This shaft carries a robot's whole forearm and rolls it about its own axis. It turns in a cast housing and goes in from the front. Distances run rearward from its front face.

- Front: the forearm tube centres on Ø150, with twelve M12 screws on Ø100 and a Ø10 pin 66 from the axis.
- Front taper roller bearing: bore 120, from 29 to 67. A lip seal runs on Ø150 ahead of it.
- Rear taper roller bearing: bore 100, from 473 to 505. Its inner ring must slide, so that preload can be set. A lip seal runs on Ø100 just ahead of it.
- Rear face at 587: a gear wheel, which centres on the last 6 of the Ø100, with ten M10 screws and two Ø10 pins on Ø79.
- A cable bundle of Ø39 passes through the middle.
- Peak loads: 2.8 kN m in torsion, 12.2 kN m in bending at the front bearing.
- 300 a year.

The shaft enters from the front, so its diameters step down toward the rear: 150, 120, 104, 100. The part is turned from hollow bar, since the cables need the middle open anyway.

The bore is 56. That clears the bundle and leaves 6.5 mm of metal inside the M10 threads at the rear.

Bending decides the body. Just behind the front bearing, the Ø104 section has a modulus of 101,000 mm³, so 12.2 kN m gives 121 MPa. Torsion adds about 16 MPa in the Ø100 part. 42CrMo4 carries that with a wide margin, and gives a sound surface for seals and bearings.

The front seat is ground to 120.04, a press fit against a shoulder. The rear one is 99.98, so its ring can slide while preload is set. The seals' lands are ground too. A cone leads up to the front seat.

The front seat meets its shoulder in a radius of 1.5. A grinding wheel can't cut a square corner, and that would be a sharp notch where 12.2 kN m already gives 75 MPa in the plain Ø120 section. With the radius, the step still raises this about 3.1 times, to some 235 MPa, which 42CrMo4 carries. The chamfer of the bearing's inner ring is at least 2, and clears the radius.

The part in CadQuery (millimetres):

```python
"""Arm shaft. Its axis is z, which runs forward: the front face lies at z = 392 and the rear face at z = -195."""

import math
import cadquery as cq

LEAD = 1  # lead-in chamfer of seats
DOWEL = (10, 24)
PRESS = 0.04
PITCH = {10: 1.5, 12: 1.75}
TAP_DRILL = {10: 8.5, 12: 10.2}


def polar(r, angle):
    return r * math.cos(math.radians(angle)), r * math.sin(math.radians(angle))


def ring(count, circle, first=None):
    """Spots spread evenly on a bolt circle, half a step off the x axis unless first is given."""
    return tuple(polar(circle / 2, (180 / count if first is None else first) + 360 * k / count) for k in range(count))


def drilled(face, spots, profile):
    """Cutters with a profile of (radius, height), revolved about the normal of face at each spot."""
    cutter = cq.Workplane("XZ").polyline(profile).close().revolve(360, (0, 0), (0, 1)).val()
    return cq.Workplane(face).pushPoints(spots).eachpoint(lambda loc: cutter.moved(loc), True)


def tapped(face, spots, size, thread):
    r, core, depth = size / 2, TAP_DRILL[size] / 2, thread + 3 * PITCH[size]
    return drilled(face, spots, [(0, 0.5), (r, 0.5), (r, -thread), (core, -thread), (core, -depth), (0, -depth - 0.6 * core)])


def pinned(face, spots, dowel=DOWEL):
    """The reamed holes of dowels, with a lead-in."""
    r, core, depth = dowel[0] / 2, (dowel[0] - 0.3) / 2, dowel[1] / 2
    return drilled(face, spots, [(0, 0.5), (r + LEAD, 0.5), (r + LEAD, 0), (r, -LEAD), (r, -depth), (core, -depth), (0, -depth - 0.6 * core)])


HOUSING_REAR = -115
REAR_BOSS_DEPTH = 58

SHAFT_END_D = 100
SHAFT_END_Z = 80
SHAFT_END_PINS, SHAFT_END_SPOTS = ring(2, 79, 0), tuple(spot for k, spot in enumerate(ring(12, 79, 0)) if k % 6)
FRONT_BEARING, FRONT_BEARING_X, FRONT_SEAL = (120, 180, 38), 325, (150, 180, 13)  # 32024, packed with stiff grease
SHAFT_REAR, SHAFT_FRONT, SHAFT_BORE, SHAFT_FRONT_SPOTS = HOUSING_REAR - SHAFT_END_Z, 392, 56, ring(12, 100)
SHAFT_SHOULDER = FRONT_BEARING_X + FRONT_BEARING[2]
SHAFT_FRONT_PIN = ((66, 0),)

end_r = SHAFT_END_D / 2 - 0.01
bearing_r = (FRONT_BEARING[0] + PRESS) / 2
seal_r = FRONT_SEAL[0] / 2 - 0.02
fillet = 1.5  # the chamfer of the bearing's inner ring clears the R1.5
fillet_mid = fillet * (1 - math.sqrt(0.5))

shaft = (
    cq.Workplane("XZ")
    .moveTo(SHAFT_BORE / 2, SHAFT_REAR)
    .lineTo(end_r - 1, SHAFT_REAR)
    .lineTo(end_r, SHAFT_REAR + 1)
    .lineTo(end_r, HOUSING_REAR + REAR_BOSS_DEPTH)
    .lineTo(52, HOUSING_REAR + REAR_BOSS_DEPTH + 5)
    .lineTo(52, FRONT_BEARING_X - 20)
    .lineTo(FRONT_BEARING[0] / 2 - 1, FRONT_BEARING_X - 5)
    .lineTo(bearing_r, FRONT_BEARING_X - 2)
    .lineTo(bearing_r, SHAFT_SHOULDER - fillet)
    .threePointArc((bearing_r + fillet_mid, SHAFT_SHOULDER - fillet_mid), (bearing_r + fillet, SHAFT_SHOULDER))
    .lineTo(seal_r - 1.5, SHAFT_SHOULDER)
    .lineTo(seal_r, SHAFT_SHOULDER + 1.5)
    .lineTo(seal_r, SHAFT_FRONT - 1)
    .lineTo(seal_r - 1, SHAFT_FRONT)
    .lineTo(SHAFT_BORE / 2, SHAFT_FRONT)
    .close()
    .revolve(360, (0, 0), (0, 1))
)

rear = cq.Plane((0, 0, SHAFT_REAR), (1, 0, 0), (0, 0, -1))
front = cq.Plane((0, 0, SHAFT_FRONT), (1, 0, 0), (0, 0, 1))

result = (
    shaft
    .cut(tapped(rear, SHAFT_END_SPOTS, 10, 21))
    .cut(tapped(front, SHAFT_FRONT_SPOTS, 12, 22))
    .cut(pinned(rear, SHAFT_END_PINS))
    .cut(pinned(front, SHAFT_FRONT_PIN))
)
```
